The folded sheet nose of a small race car is open in front and needs a closed, blunt end, 20 a year. Take the lower front edge of its cheeks as zero: there the 1.5 mm shell is 244 mm wide outside; the edge rises upright for 52 mm, then leans forward to meet the top 48 mm ahead and 178 mm up. The top falls forward at 22.5°, each cheek closes at 11.6°, and the ridges between them have a 13.5 mm outside radius. The shell's floor starts 24 mm behind zero, so ahead of that it's open below. Six 3.2 mm holes wait in the shell: on top 9 mm behind its edge and 55 mm to each side, and in each cheek at 5 mm ahead, 90 mm up and at 9 mm behind, 25 mm up. It may reach 230 mm forward, and must stand rain, stones and a 200 N push by hand.

This shape tapers two ways and closes in front, which sheet can't do without many seams, and a mould wouldn't pay at 20 a year. So it's printed from nylon powder in PA12, in one piece.

The outside carries on the shell's planes and ridge radius, so the surfaces run through. It reaches 194 mm forward, ends in a small upright face, and slopes back below to a rounded chin.

Behind the seam a lip, set in by the shell's 1.5 mm, reaches about 20 mm under the cheeks and 17 mm under the top. The nose widens to the rear, so the lip's back is 8 mm wider than the shell's mouth: the tip goes in from below, between the cheeks, and passes the shell's floor with 4 mm to spare. A gap at the seam, about 0.8 mm at the cheeks' foot and 1.4 mm on top, takes up folding errors. The top and cheeks are 5.5 mm thick, which leaves 4 mm in the lip; front and underside have about 4 mm. The back is open, so loose powder comes out.

Behind each shell hole an 8 mm boss with a 2.3 mm pilot takes a small tapping screw. A 200 N push straight back puts about 33 N on each. The same push down or up at the front end, 182 mm ahead of the screws' middle, puts about 130 N on each top one. Over the 8 mm that a 2.9 x 9.5 mm screw has in the nylon, that's about 6 N/mm², and PA12 stands some 45.

The model, in FreeCAD:

```python
"""Nose tip. x runs rearward and z up.

The constants put the brief's zero, the lower front edge of the cheeks, at x = -418, z = 210.
The finished tip is moved along x until its front face is at x = 0, which brings that edge to x = 194.
"""

import math
import FreeCAD as App
import Part
from FreeCAD import Vector

X = Vector(1, 0, 0)
SKIN_T = 1.5
NOSE_X, NOSE_Y, NOSE_Z, NOSE_FALL, NOSE_TAPER, NOSE_R = -128, 181.5, (166, 528), 22.5, 11.6, 12
SEAM_TOP_X, SEAM_LOW_X, SEAM_KNEE_Z, SEAM_LOW_Z = -466, -418, 262, 210
TIP_X, TIP_CHIN, TIP_FACE_Z, TIP_LIP, TIP_WALL = -612, (-546, 213), 305, 20, 5.5


def tan(degrees):
    return math.tan(math.radians(degrees))


def flipped(v, side=-1):
    v = Vector(v)
    return Vector(v.x, side * v.y, v.z)


def rod(a, b, d):
    way = b - a
    return Part.makeCylinder(d / 2, way.Length, a, way)


def outline(corners):
    """A face at y = 200 from corners (x, z) or (x, z, radius)."""
    points = [Vector(c[0], 200, c[1]) for c in corners]
    bends = []
    for i, (corner, p) in enumerate(zip(corners, points)):
        if len(corner) == 2:
            bends.append([p])
            continue
        r = corner[2]
        u = (points[i - 1] - p).normalize()
        v = (points[(i + 1) % len(points)] - p).normalize()
        half = u.getAngle(v) / 2
        reach = r / math.tan(half)
        middle = p + (u + v).normalize() * (r / math.sin(half) - r)
        bends.append([p + u * reach, middle, p + v * reach])
    edges = []
    for bend, following in zip(bends, bends[1:] + bends[:1]):
        if len(bend) == 3:
            edges.append(Part.Arc(*bend).toShape())
        edges.append(Part.makeLine(bend[-1], following[0]))
    return Part.Face(Part.Wire(edges))


def nose_y(x):
    return NOSE_Y + (x - NOSE_X) * tan(NOSE_TAPER)


def nose_top(x):
    return NOSE_Z[1] + (x - NOSE_X) * tan(NOSE_FALL)


def on_nose(x, z, side=1):
    return (x, side * nose_y(x), z)


NOSE_UP, NOSE_OUT = Vector(-tan(NOSE_FALL), 0, 1).normalize(), Vector(-tan(NOSE_TAPER), 1, 0).normalize()
TIP_SCREWS = [(flipped(at, side), flipped(out, side)) for side in (1, -1) for at, out in (
    ((SEAM_TOP_X + 9, 55, nose_top(SEAM_TOP_X + 9)), NOSE_UP), (on_nose(SEAM_LOW_X - 5, 300), NOSE_OUT), (on_nose(SEAM_LOW_X + 9, 235), NOSE_OUT))]


def nose_wedge(inset, side_view):
    """The nose's shape, inset from its skin, within an outline in x and z."""
    front, rear = TIP_X - 10, SEAM_LOW_X + 60
    sections = []
    for x in (front, rear):
        y, top = nose_y(x) - inset / NOSE_OUT.y, nose_top(x) - inset / NOSE_UP.z
        sections.append(Part.makePolygon([
            Vector(x, y, NOSE_Z[0]), Vector(x, y, top), Vector(x, -y, top), Vector(x, -y, NOSE_Z[0]), Vector(x, y, NOSE_Z[0])]))
    wedge = Part.makeLoft(sections, True, True)
    ridges = [e for e in wedge.Edges if e.CenterOfMass.z > 300 and abs(e.CenterOfMass.x - (front + rear) / 2) < 1]
    return wedge.makeFillet(NOSE_R + SKIN_T - inset, ridges).common(outline(side_view).extrude(Vector(0, -400, 0)))


seam = [(SEAM_TOP_X - 0.3 - 20 * tan(NOSE_FALL), nose_top(SEAM_TOP_X) + 20), (SEAM_TOP_X - 0.8, nose_top(SEAM_TOP_X) - 2), (SEAM_LOW_X - 0.8, SEAM_KNEE_Z), (SEAM_LOW_X - 0.8, SEAM_LOW_Z)]
back = SEAM_LOW_X + TIP_LIP

tip = nose_wedge(0, [(TIP_X, 400), *seam, (*TIP_CHIN, 20), (TIP_X, TIP_FACE_Z, 15)])
tip = tip.fuse(nose_wedge(SKIN_T, [(SEAM_TOP_X - 20, 420), *[(x + TIP_LIP, z) for x, z in seam[:3]], (back, SEAM_LOW_Z), (SEAM_TOP_X - 20, SEAM_LOW_Z + 3)]))
tip = tip.cut(nose_wedge(TIP_WALL, [(TIP_X + 4, 450), (back + 5, 450), (back + 5, SEAM_LOW_Z + 4), (TIP_CHIN[0] + 2, TIP_CHIN[1] + 4, 16), (TIP_X + 4, TIP_FACE_Z + 1.5, 11)]))
tip = tip.translated(X * -TIP_X)
for at, out in TIP_SCREWS:
    mouth = at - X * TIP_X
    tip = tip.fuse(rod(mouth - out * (TIP_WALL - 1), mouth - out * 12, 8))  # boss
    tip = tip.cut(rod(mouth, mouth - out * 10.5, 2.3))

result = tip.removeSplitter()
Part.show(result)
```
